In the robot's wrist one shaft turns inside another. This is the outer one. It takes torque from a drive tube and turns it through a right angle.

Measure backward from the wrist centre, where the axes cross.
- Mating gear: mitre, 24 teeth, module 2.5, 10 mm wide, axis square to this one.
- Main bearing: 40 × 68 × 21, from 37 to 58, with a 0.3 mm shim before it and a circlip behind.
- Drive tube's hub: 32 spline teeth of module 1 all through, sliding on from behind as far as 64.5.
- Inner shaft: up to 14.9 mm thick, on bearings of 17 × 30 × 7 (from 25 to 32) and 15 × 24 × 5 (from 97 to 102), both inside this part.

It carries 35 N m, 86 at peak, at 1,000 rpm in grease. One per robot, so 1,000 a year.

Everything is coaxial, so the part is a turned sleeve with a gear at one end and a spline at the other.

The mitre gear matches its mate: 24 teeth of module 2.5. At a mean radius of 26.5 mm the peak torque puts 3.2 kN on a tooth, roughly 400 MPa at its root. Only a case-hardened tooth lasts at that, hence 16MnCr5. The teeth are milled and the spline hobbed before hardening; the bearing seats are ground after it.

Behind the gear a 47 mm shoulder takes the shim, which sets the gears' backlash at assembly. Then come the 40 mm seat and the circlip's groove.

The bore is 21 mm, 3 mm clear of the inner shaft all round. It opens to 30 mm in front and 24 behind, so both small bearings sit flush with the ends. The front seat's mouth has a 0.5 mm chamfer, like the rear one's, to lead the bearing in: with only 0.01 mm of play, a sharp mouth would catch the ring.

Before the spline the outside drops to 29 mm for the hob's run-out. With the 21 mm bore that leaves a 4 mm wall, and peak torque shears it with 25 MPa.

The part in build123d (millimetres):

```python
"""Bend quill."""

import math
from collections import namedtuple
from build123d import *

UP = (0, 0, 1)
Teeth = namedtuple("Teeth", "module count start end thinner", defaults=(0.05,))
Mitre = namedtuple("Mitre", "module count width back")
Turned = namedtuple("Turned", "outside inside tapers neck", defaults=((), (), None))
Bearing = namedtuple("Bearing", "name bore outside width grams")


def polar(radius, angle):
    return radius * math.cos(math.radians(angle)), radius * math.sin(math.radians(angle))


LEAD_IN = 0.5
FIT = 0.01
MITRE_BACKLASH = 0.02  # off each tooth, in modules; shims set the pair after hardening
NECK_RADIUS = 2  # in the corners of a turned piece's neck; this part has none
BEND_BEARING = Bearing("sealed double-row angular ball bearing 3008-2RS, 40 x 68 x 21", 40, 68, 21, 250)
NOSE_BEARING = Bearing("thin ball bearing 61903 C3, 17 x 30 x 7", 17, 30, 7, 18)
TAIL_BEARING = Bearing("sealed thin ball bearing 61802-2RS C3, 15 x 24 x 5", 15, 24, 5, 7)
SHIM = 0.3


def journal(bearing):
    return bearing.bore + FIT


def housing(bearing):
    return bearing.outside + FIT


BEND_MITRE = Mitre(2.5, 24, 10, 34.5)
BEND_JOURNAL = 37
SPLINE = 1  # module of all involute splines; a hub is bored 2 modules under the pitch circle
SPLINE_THINNER = 0.03
QUILL_SPLINE, PINION_SPLINE, CROSS_SPLINE = (Teeth(SPLINE, *sizes, SPLINE_THINNER) for sizes in ((32, 82, 102), (12, 115, 132), (22, 77, 97.5)))  # from the wrist centre
BEND_BEVEL = Turned([(47, 34.5, BEND_JOURNAL - SHIM), (journal(BEND_BEARING), BEND_JOURNAL - SHIM, 58), (37.5, 58, 59.85), (39.9, 59.85, 64)], [(20, 20, 64)])
BEND_QUILL = Turned([*BEND_BEVEL.outside, (29, 64, 82), (34, 82, 102)], [(housing(NOSE_BEARING), 20, 32), (26, 32, 34), (21, 34, 97), (housing(TAIL_BEARING), 97, 102)])


def outline(corners, plane=Plane.XY):
    """A polygon; a third number rounds that corner."""
    with BuildSketch() as sketch:
        add(Face(Wire.make_polygon([corner[:2] for corner in corners])))
        for x, y, radius in (corner for corner in corners if len(corner) == 3):
            fillet(sketch.vertices().sort_by_distance((x, y, 0))[0], radius)
    return plane * sketch.sketch.face()


def spin(profile, plane=Plane.XY, mode=Mode.ADD):
    """Revolves (radius, height) corners about the plane's normal."""
    section = Plane(plane.origin, x_dir=plane.x_dir, z_dir=-plane.y_dir)
    revolve(outline(profile, section), Axis(plane.origin, plane.z_dir), mode=mode)


def contour(lengths, tapers=()):
    """(radius, z) corners of stepped lengths, chamfered where a step is tall enough; a taper slopes by 25 degrees."""
    corners = []
    for k, (d, start, end) in enumerate(lengths):
        before, after = (d - lengths[n][0] if 0 <= n < len(lengths) else d for n in (k - 1, k + 1))
        r, long = d / 2, end - start > 4 * LEAD_IN
        (rise, lead), (drop, run) = ((round(0.03 * d, 1), round(0.065 * d, 1)) if z in tapers else (LEAD_IN, LEAD_IN) for z in (start, end))
        corners += [(r - rise, start), (r, start + lead)] if before >= 3 and long else [(r, start)]
        corners += [(r, end - run), (r - drop, end)] if after >= 3 and long else [(r, end)]
    return corners


def bore_contour(piece):
    """The same for the bores, which are chamfered where they start or end level with the outside's lengths."""
    corners = []
    for d, start, end in piece.inside:
        corners += [(d / 2 + LEAD_IN, start), (d / 2, start + LEAD_IN)] if start == piece.outside[0][1] else [(d / 2, start)]
        corners += [(d / 2, end - LEAD_IN), (d / 2 + LEAD_IN, end)] if end == piece.outside[-1][2] else [(d / 2, end)]
    return corners


def spin_solid(corners, mode=Mode.ADD):
    spin([(0, corners[0][1]), *corners, (0, corners[-1][1])], mode=mode)


def turn(lengths, tapers=()):
    spin_solid(contour(lengths, tapers))


def turned(piece):
    turn(piece.outside, piece.tapers)
    if piece.inside:
        spin_solid(bore_contour(piece), Mode.SUBTRACT)
    if piece.neck:
        d, start, end = piece.neck
        spin([(d / 2, start, NECK_RADIUS), (d, start), (d, end), (d / 2, end, NECK_RADIUS)], mode=Mode.SUBTRACT)


def tooth_half_angle(module, count, radius, thinner):
    """Half the angle that an involute tooth of 20 degrees covers at a radius."""
    pressure = math.radians(20)
    local = math.acos(min(1, module * count / 2 * math.cos(pressure) / radius))
    return math.degrees((math.pi / 2 - thinner) / count + math.tan(pressure) - pressure - math.tan(local) + local)


def tooth_flank(module, count, tip, steps, thinner):
    """(radius, half angle) of a tooth at its root, and at even steps up its involute."""
    pitch = module * count / 2
    root = pitch - 1.25 * module
    foot = max(pitch * math.cos(math.radians(20)), root + 0.3 * module)
    flank = [(r, tooth_half_angle(module, count, r, thinner)) for r in (foot + (pitch + tip - foot) * k / steps for k in range(steps + 1))]
    return [(root, flank[0][1] + math.degrees(0.15 * module / root)), *flank]


def toothed(module, count, thinner):
    """A gear's outline, with a tooth on +x."""
    (root, heel), *flank = tooth_flank(module, count, module + 0.1, 2, thinner)
    edges = []
    for middle in (k * 360 / count for k in range(count)):
        rising, falling = ([polar(r, middle + way * half) for r, half in [(root, heel), *flank][::-way]] for way in (-1, 1))
        edges += [Edge.make_line(*rising[:2]), Edge.make_three_point_arc(*rising[1:]), Edge.make_line(rising[3], falling[0]),
                  Edge.make_three_point_arc(*falling[:3]), Edge.make_line(*falling[2:]), Edge.make_line(falling[3], polar(root, middle + 360 / count - heel))]
    return Wire(edges)


def hob(teeth):
    gaps = Face(Wire.make_circle(teeth.module * (teeth.count / 2 + 2)), [toothed(teeth.module, teeth.count, teeth.thinner)])
    extrude(Pos(0, 0, teeth.start) * gaps, amount=teeth.end - teeth.start, dir=UP, mode=Mode.SUBTRACT)


def cone_distance(mitre):
    return mitre.module * mitre.count / math.sqrt(2)


def mitre_head(mitre):
    """(radius, z) corners of a mitre gear's blank, from its front face to its back; the apex is the origin."""
    heel = cone_distance(mitre)
    toe = heel - mitre.width
    spots = [(toe, -1.5 * mitre.module * toe / heel), (toe, mitre.module * toe / heel), (heel, mitre.module), (heel, heel - mitre.back * math.sqrt(2))]
    return [((along + high) / math.sqrt(2), (along - high) / math.sqrt(2)) for along, high in spots]


def mitre_gap(mitre):
    """(height over the pitch cone, half width) of a tooth gap on the back cone."""
    count, pitch = mitre.count * math.sqrt(2), cone_distance(mitre)
    radii = [pitch + share * mitre.module for share in (-1.25, -0.8, 0.2, 1.3)]
    return [(x - pitch, y) for x, y in (polar(r, 180 / count - tooth_half_angle(mitre.module, count, r, MITRE_BACKLASH)) for r in radii)]


def mitre_gear(mitre, shank):
    """A straight mitre gear on its shank, with a tooth on +x."""
    head, heel, gap = mitre_head(mitre), cone_distance(mitre), mitre_gap(mitre)
    spin_solid([*head, *((shank.outside[0][0] / 2, mitre.back + rise) for rise in (0, LEAD_IN))])
    turned(shank)
    sections = []
    for along in (heel - mitre.width - 2, heel + 1):
        left, right = ([Vector(along + high * along / heel, way * half * along / heel * math.sqrt(2), along - high * along / heel) / math.sqrt(2) for high, half in gap] for way in (-1, 1))
        sections.append(Wire([Edge.make_line(right[0], left[0]), Edge.make_line(*left[:2]), Edge.make_three_point_arc(*left[1:]),
                              Edge.make_line(left[3], right[3]), Edge.make_three_point_arc(*right[:0:-1]), Edge.make_line(right[1], right[0])]))
    with PolarLocations(0, mitre.count, start_angle=180 / mitre.count):
        add(Solid.make_loft(sections, ruled=True), mode=Mode.SUBTRACT)


with BuildPart() as gear:
    mitre_gear(BEND_MITRE, BEND_QUILL)
    # The front bearing's lead-in, in the gear's front face
    mouth, front = housing(NOSE_BEARING) / 2, mitre_head(BEND_MITRE)[0][1]
    spin([(0, front), (mouth + LEAD_IN, front), (mouth - LEAD_IN, front + 2 * LEAD_IN), (0, front + 2 * LEAD_IN)], mode=Mode.SUBTRACT)
    hob(QUILL_SPLINE)

result = gear.part
```
